The fuel tank of a helicopter drone sits between two metal walls and must not rub on them or shift sideways. This pad fills the gap, two on each side, so 100 a year.

- Gap between wall and tank: 8 mm.
- Both walls have windows. The narrowest web that a pad must sit on is 18 mm wide, between windows 92 mm high.
- The tank's side is flat for 100 mm of its height, centred 2 mm below the middle of the windows.
- A full tank weighs about 11 kg; take 1 g sideways, on two pads.
- Steady vibration, and kerosene drips now and then.

Kerosene decides the material: nitrile rubber stands it, where natural rubber swells. The thickness is the gap, 8 mm, in solid rubber so that the tank can't work its way toward the wall.

One shape should fit all four places, so the narrowest web sets the width. At 16 mm it keeps 1 mm off the window on each side. A length of 60 mm stays within the web's straight part and on the flat of the tank. Two pads then have 2 × 16 × 60 = 1,920 mm², and the tank's 108 N press on them with 0.06 MPa, which hardly squeezes them. The pad is a plain rectangle with 4 mm corners, so that no sharp corner starts to peel. It is cut by laser from sheet and needs no mould.

The part in OpenSCAD (millimetres):

```openscad
// Side pad.

$fn = 96;

TANK_PAD = 8;
thickness = TANK_PAD;

module window(x0, x1, y0, y1, radius = 10) {
    translate([x0 + radius, y0 + radius])
        offset(r = radius)
            square([x1 - x0 - 2 * radius, y1 - y0 - 2 * radius]);
}

linear_extrude(thickness)
    window(-8, 8, -30, 30, 4);
```
